As a grinding wheel wears from 500 to 450 mm, its spindle must be changed from 1,655 to 1,902 rpm by moving one SPA belt to another pair of grooves, without a new belt or a shift of the motor. The motor turns at 1,750 rpm with 12 N m, 28 N m at its peak, and has a 28 mm shaft, 60 mm long from its face, with an 8 x 7 x 40 key; the spindle's pulley has grooves of 148 and 138 mm pitch diameter, in planes 27 and 49 mm from that face. A belt case leaves 93 mm of radius round the motor shaft and its inside begins 9 mm from the motor's face. Vibration would mark the ground thread; 40 pulleys a year.

The two speeds fix the pitch diameters: 148 x 1,655 / 1,750 = 140 mm and 138 x 1,902 / 1,750 = 150 mm. Both pairs add up to 288 mm, so the same belt fits either step with the motor left where it is.

Each step is 22 mm wide. The pulley is thus 44 mm long and ends level with the shaft. Its largest rim, 155.5 mm across, keeps 15 mm from the case.

It is turned solid from cast-iron bar, with steps, grooves and bore in one chucking, so the belt runs true to the shaft. At 40 a year a pattern for a lighter casting would not pay.

The key carries the torque: 28 N m is 2,000 N at the shaft's surface, or 21 MPa on the 3 x 32 mm of keyway that bears. An M8 hole at right angles to the keyway takes a set screw against sliding. It is reached through the larger groove, where it is opened to 9 mm.

Alone, the empty part of this hole would leave the pulley's 4.7 kg about 700 g mm out, which would shake the motor with 24 N at 1,750 rpm, where grade G6.3, usual for machine tools, allows 160 g mm. A blind hole opposite the screw, 12 mm wide and 17 mm deep, in the outer end at 50 mm from the axis, takes out 14 g there, or 690 g mm, and leaves 8 mm of iron under the groove. The finished pulley is balanced to G6.3 with its screw and a half key in place.

The model, in CadQuery:

```python
"""Wheel motor pulley. z = 0 is its end toward the motor, 16 mm from the motor's face."""

from math import radians, tan
import cadquery as cq

WHEEL_STEP = 22
DRIVER_STEPS = (140, 150)
KEYS = {16: (5, 5, 3), 20: (6, 6, 3.5), 25: (8, 7, 4), 28: (8, 7, 4), 45: (8, 7, 4)}  # DIN 6885: width, height, depth in the shaft
KEY_PLAY = 0.3
BELTS = {"SPZ": (8.5, 2, 11), "SPA": (11, 2.75, 13.75)}  # pitch width, rim over the pitch line, groove depth


def keyed_bore(d, length):
    width, height, depth = KEYS[d]
    keyway = cq.Workplane("XY").box(
        d / 2 + height - depth + KEY_PLAY, width, length, centered=(False, True, False)
    )
    return cq.Workplane("XY").circle(d / 2).extrude(length).union(keyway)


def vee_groove(belt):
    """A pulley's groove of 38 degrees: half its width at the rim and at the root, and its depth."""
    width, over, depth = BELTS[belt]
    return width / 2 + over * tan(radians(19)), width / 2 - (depth - over) * tan(radians(19)), depth


belt = "SPA"
diameters = DRIVER_STEPS
step = WHEEL_STEP
bore = 28
set_screw = 1.5 * WHEEL_STEP

over, (top, foot, depth) = BELTS[belt][1], vee_groove(belt)
rim = []
for k, d in enumerate(diameters):
    r, z = d / 2 + over, (k + 0.5) * step
    rim += [(r, k * step), (r, z - top), (r - depth, z - foot), (r - depth, z + foot), (r, z + top), (r, (k + 1) * step)]

width = len(diameters) * step
pulley = (
    cq.Workplane("XZ")
    .polyline([(0, 0), *rim, (0, width)])
    .close()
    .revolve(360, (0, 0, 0), (0, 1, 0))
    .cut(keyed_bore(bore, width))
)

# The XZ workplane faces -Y, so the screw hole runs to negative distances
screw_hole = (
    cq.Workplane("XZ", origin=(0, 0, set_screw))
    .circle(8 / 2)
    .extrude(-36)
    .union(
        cq.Workplane("XZ", origin=(0, 36, set_screw))
        .circle(9 / 2)
        .extrude(-(max(diameters) - 36))
    )
)

# Blind hole in the outer end, opposite the screw, to balance the empty part of the screw's hole
balance_hole = cq.Workplane("XY", origin=(0, -50, width - 17)).circle(12 / 2).extrude(17)

result = pulley.cut(screw_hole).cut(balance_hole)
```
